The shoulder of an industrial arm ends its travel when a fixed steel nose reaches the end of an arc groove in the moving aluminium hub. This part lies in the groove's end and takes the blow in place of the castings.

- Groove: 12 mm wide and 10 mm deep, on a 78 mm radius, with round ends.
- Nose: 10 mm along the radius and 13 mm across, with flat sides. It clears the groove's floor by 0.4 mm.
- At first contact the nose's middle stands 15° from the centre of the groove's round end.
- The drive can press with 7.9 kN again and again; the part must not yield.
- In a run-on it must give way below 15 kN and take 36 J within 4 mm.
- A dealer renews it afterwards.
- There is one at each end of the groove: two an arm, 3,000 a year.

It has to be a fuse: firm at 7.9 kN, soft before 15. A plain metal neck with a known section does that without a spring.

Half-hard 3003 aluminium yields near 145 MPa. A neck 9 mm wide and 10 mm thick has 90 mm², so it stands at 88 MPa under the drive and upsets at about 13 kN. Taking 36 J then needs 36 / 13 = 2.8 mm of crush. Some 10 mm of neck are free for it, with 1.5 mm of air on each side to swell into.

The back is a round of 11.7 mm that fits the groove's end and is bonded there. The neck follows the 78 mm arc, so the push stays along it, and ends in a flat that matches the nose.

The outline is laser-cut from 10 mm plate and deburred. The piece has no top or bottom, so turned over it fits the other end.

The model, in CadQuery:

```python
"""A2 buffer."""

import math
import cadquery as cq


def polar(r, angle):
    return r * math.cos(math.radians(angle)), r * math.sin(math.radians(angle))


STOPS = {
    "A2": dict(radius=78, width=12, depth=10, neck=9, thick=10, reach=15, overrun=0.5),
    "A5": dict(radius=34, width=7, depth=5.5, neck=4, thick=5, reach=18, overrun=1.5),
}
BUFFER_PLAY = 0.3
A2_NOSE = (10, 13)
A5_PIN = (6, 16)


def buffer_outline(axis):
    """The round back lies on the origin and the joint's axis toward -x; the neck follows the groove toward +y and ends in the shape of the nose."""
    stop = STOPS[axis]
    radius, neck, reach = stop["radius"], stop["neck"], stop["reach"]
    outline = (
        cq.Sketch()
        .circle(radius + neck / 2)
        .circle(radius - neck / 2, mode="s")
        .polygon([(0, 0), (2 * radius, 0), polar(2 * radius, reach), (0, 0)], mode="i")
        .push([polar(radius, reach)])
    )
    if axis == "A2":
        outline = outline.rect(2 * stop["width"], A2_NOSE[1], angle=reach, mode="s")
    else:
        outline = outline.circle((A5_PIN[0] + BUFFER_PLAY) / 2, mode="s")
    outline = outline.push([(radius, 0)]).circle((stop["width"] - BUFFER_PLAY) / 2).clean()
    return outline.moved(cq.Location((-radius, 0, 0)))


axis = "A2"

result = cq.Workplane("XY").placeSketch(buffer_outline(axis)).extrude(STOPS[axis]["thick"])
```
